- Covers the open hollow along the top of a pool robot's carrying handle, flush with the handle's outline.
- Datum: screw axis on the hollow's flat shelf; x forward, z up.
- Hollow: 27.6 mm wide at the shelf, widening to 28.6 mm at the highest point. The shelf is 2.5 mm thick.
- Outline to follow, seen from the side: up from the shelf at x -11, round a 27 mm radius, then forward at 27 degrees to x 69, about 53 mm high, easing into a 75 mm radius.
- Fixings offered: a 2.9 mm tapping screw from below at x 0, a slot of 2.4 × 12.4 mm at x -8.2, and a bridge 2.3 mm under the outline at x 66.
- The switch housing is fitted after the cap. It lies on the outline and laps the cap's front end by 2.7 mm.
- Load: the squeeze of a hand. The lift is taken by the handle itself.
- The hollow floods; no seal is needed.
- Full sun and pool water. No screw may show from above.
- 50,000 a year.

This is a trim that carries only a hand's squeeze, but a single curved skin alone is too soft for it. It spans 70 mm between boss and bridge: without ribs, a squeeze of 100 N, spread over that length, would bend it by up to 8 mm and strain it to 40 MPa, close to where ASA yields. So two ribs run under the skin, 1.3 mm thick and 6 mm deep, 8 mm to either side of the middle, from x 0 to x 64. They bring this down to less than 1 mm and 21 MPa, and clear the hollow's floor by more than 2 mm. ASA stands the sun.

The skin is 2.2 mm thick. At the front it lies over the bridge with 0.1 mm to spare, so a hand can't press that end in. It is about 27.2 mm wide, which leaves 0.2 mm at each side by the shelf and 0.7 mm at the highest point, as the hollow widens with its draft.

One screw from below holds it, out of sight, in a boss 6.6 mm across that reaches down to the shelf. A tongue 12 mm wide stands in the shelf's slot beside it. The switch housing keeps the front end down.

The mould parts along the cap's edges. Boss, tongue and ribs lie in the core, and no slide is needed.

CAD program (CadQuery, mm):

```python
"""Handle cap. A trim over the handle's hollow; it takes no part of the lift.

Places count from the robot's origin: the brief's datum, the screw's axis on the shelf, is at x -135, y 0, z 241.
"""

import math
import cadquery as cq

WALL = 2.5
LEAST_DRAFT = 0.6  # on ribs, bosses, bores and deep walls
PILOT = 2.3
SPINE = [(18, 225), (18, 280), (-50, 303, 75), (-145, 255, 27), (-147, 225)]  # x, z and corner radius around the cap
CAP_SCREW_X, CAP_SEAT_Z, CAP_END_X, CAP_T, CHANNEL_HALF = -135, 241, -66, 2.2, 14.3
CAP_TONGUE = (-144.2, -142.2, -6, 6)
CAP_RIB_X, CAP_RIB_Y, CAP_RIB_T, CAP_RIB_H, CAP_SLOPE = (-135, -71), 8, 1.3, 6, 26.8  # from the boss to just short of the bridge


def slope(degrees):
    return math.tan(math.radians(degrees))


def handle(half_width, inset=0.0):
    """The handle's rounded outline, moved inward by inset, as a solid block."""
    body = cq.Workplane("XZ").polyline([p[:2] for p in SPINE]).close()
    if inset:
        body = body.offset2D(-inset, "intersection")
    body = body.extrude(half_width, both=True)
    for x, z, r in [p for p in SPINE if len(p) == 3]:
        body = body.edges(cq.selectors.NearestToPointSelector((x, 0, z))).fillet(r - inset)
    return body


def drawn(x0, x1, y0, y1, top, bottom):
    """A block that narrows downward by its draft."""
    return (
        cq.Workplane("YX", origin=((x0 + x1) / 2, (y0 + y1) / 2, top))
        .rect(y1 - y0, x1 - x0)
        .extrude(top - bottom, taper=LEAST_DRAFT)
    )


def rod(d, a, b, x, y, draft):
    """An upright cone from a to b that narrows toward b."""
    length = abs(b - a)
    return cq.Solid.makeCone(
        d / 2, d / 2 - length * slope(draft), length,
        cq.Vector(x, y, a), cq.Vector(0, 0, math.copysign(1, b - a)),
    )


# A rib narrows square to the skin's slope, so that it is as thick at its low end as at its high one
tail_x, tail_z, _ = SPINE[3]
rib = (
    drawn(tail_x, -40, -CAP_RIB_T / 2, CAP_RIB_T / 2, tail_z - 1, tail_z - CAP_T - CAP_RIB_H)
    .rotate((tail_x, 0, tail_z), (tail_x, 1, tail_z), -CAP_SLOPE)
    .intersect(drawn(*CAP_RIB_X, -2, 2, 295, 245))
)

cap = (
    handle(CHANNEL_HALF - 0.7)
    .cut(handle(CHANNEL_HALF, CAP_T))
    .intersect(
        cq.Workplane("XY", origin=(-150, -20, CAP_SEAT_Z))
        .box(CAP_END_X + 150, 40, 300 - CAP_SEAT_Z, centered=False)
    )
)

# Two ribs stiffen the skin against a hand's squeeze.
for y in (-CAP_RIB_Y, CAP_RIB_Y):
    cap = cap.union(rib.translate((0, y, 0)))

# The tongue stands in the handle's shelf.
x0, x1, y0, y1 = CAP_TONGUE
tongue = drawn(x0 - 0.05, x1 + 0.05, y0 - 0.05, y1 + 0.05, CAP_SEAT_Z + 10, CAP_SEAT_Z - WALL - 1.5)
cap = cap.union(tongue.intersect(handle(20, 1)))

# Screw boss
boss = cq.Workplane(obj=rod(6.6, 262, CAP_SEAT_Z, CAP_SCREW_X, 0, LEAST_DRAFT))
cap = cap.union(boss.intersect(handle(20, 1)))

# A cored hole for a 2.9 tapping screw.
pilot = rod(PILOT + 0.1, CAP_SEAT_Z, 256, CAP_SCREW_X, 0, 0.55)
result = cap.cut(cq.Workplane(obj=pilot))
```
